A 14 kg battery lies across a mobile robot between two steel shelves. This part keeps it down when the robot jolts over a sill.

Datum: mid-width of the battery, level with the shelves' tops.
- Battery: 266 mm wide, top at z 69, with a carrying handle in its lid. The handle's recess ends 32 mm behind the place for this part.
- Shelves: 3 mm thick, starting 137 mm from the middle on each side; can be tapped. Electronics begin 154 mm from the middle.
- Foam, 6 mm thick, goes between part and battery, squeezed by 2 mm.
- A hoop hangs at z 77 over the front edge.
- Upward jolt: 70 N.
- Off and on with ordinary tools; 300 a year.

A strip over the battery, bent to a top hat, needs two shelves and nothing else. It is 2 mm S235, 30 mm wide, laser cut and zinc plated.

Heights leave little choice. Battery at 69, squeezed foam 4 and sheet 2 make 75 mm, which passes 2 mm under the hoop. Thicker sheet would eat into that gap.

The legs are 267 mm apart inside, so they also hold the battery sideways with 1 mm of play. The feet are short: they end 153.5 mm from the middle, just before the electronics, and each takes two M5 screws.

Taken as a free beam, the top bends with 70 × 267 / 8 / (30 × 2² / 6) = 117 MPa, half of yield. At 30 mm wide the strap stays 17 mm clear of the handle.

The model, in FreeCAD:

```python
"""Battery strap."""

import math

import FreeCAD as App
import Part
from FreeCAD import Vector

CLEAR = {3: 3.4, 4: 4.5, 5: 5.5, 6: 6.6, 8: 9}


def corners(x, y):
    return [(x, y), (-x, y), (-x, -y), (x, -y)]


BASE_Z = 24
BASE_T = 8
DECK = BASE_Z + BASE_T
REAR_TRAY_TOP = 135
BATTERY_W = 266
BATTERY_H = 160
BATTERY_SEAT = 12
BATTERY_PLAY = 1
BATTERY_Z = DECK + BATTERY_SEAT
STRAP_W = 30
STRAP_T = 2
STRAP_PAD = 6
STRAP_SCREWS = corners(7.5, 147)


def rounded(points, radii):
    """A closed face through the points, each corner with its radius; the first corner is sharp."""
    edges = []
    start = points[0]
    for before, p, after, radius in zip(points, points[1:], points[2:] + points[:1], radii[1:]):
        if radius == 0:
            edges.append(Part.LineSegment(start, p).toShape())
            start = p
            continue
        a = (before - p).normalize()
        b = (after - p).normalize()
        half = a.getAngle(b) / 2
        arc_start = p + a * (radius / math.tan(half))
        arc_mid = p + (a + b).normalize() * (radius / math.sin(half) - radius)
        arc_end = p + b * (radius / math.tan(half))
        edges.append(Part.LineSegment(start, arc_start).toShape())
        edges.append(Part.Arc(arc_start, arc_mid, arc_end).toShape())
        start = arc_end
    edges.append(Part.LineSegment(start, points[0]).toShape())
    return Part.Face(Part.Wire(edges))


def bent(line, thickness, radii):
    """The section of a bent sheet in the YZ plane: one face follows the line, the sheet lies to its left, and each corner has an inner radius."""
    line = [Vector(0, y, z) for y, z in line]
    ways = [(b - a).normalize() for a, b in zip(line, line[1:])]
    lefts = [Vector(0, -w.z, w.y) for w in [ways[0]] + ways + [ways[-1]]]
    back = [p + (a + b) * (thickness / (1 + a.dot(b))) for p, a, b in zip(line, lefts, lefts[1:])]
    line_radii, back_radii = [0], [0]
    for k, radius in enumerate(radii, 1):
        inner, outer = (back_radii, line_radii) if ways[k - 1].cross(ways[k]).x > 0 else (line_radii, back_radii)
        inner.append(radius)
        outer.append(radius + thickness)
    line_radii.append(0)
    back_radii.append(0)
    return rounded(line + back[::-1], line_radii + back_radii[::-1])


def hat(span, height, length, thickness, radius):
    """A top-hat section: span between the legs, height and length overall."""
    return bent([(-length / 2, 0), (-span / 2, 0), (-span / 2, height - thickness), (span / 2, height - thickness), (span / 2, 0), (length / 2, 0)], thickness, [radius] * 4)


STRAP_SQUEEZE = 2
STRAP_L, STRAP_H = 307, BATTERY_Z + BATTERY_H + STRAP_PAD - STRAP_SQUEEZE + STRAP_T - REAR_TRAY_TOP

section = hat(BATTERY_W + BATTERY_PLAY, STRAP_H, STRAP_L, STRAP_T, STRAP_T)
strap = section.translated(Vector(-STRAP_W / 2, 0, 0)).extrude(Vector(STRAP_W, 0, 0))
holes = [Part.makeCylinder(CLEAR[5] / 2, STRAP_T + 2, Vector(x, y, -1)) for x, y in STRAP_SCREWS]
strap = strap.cut(holes)

result = strap
Part.show(result)
```
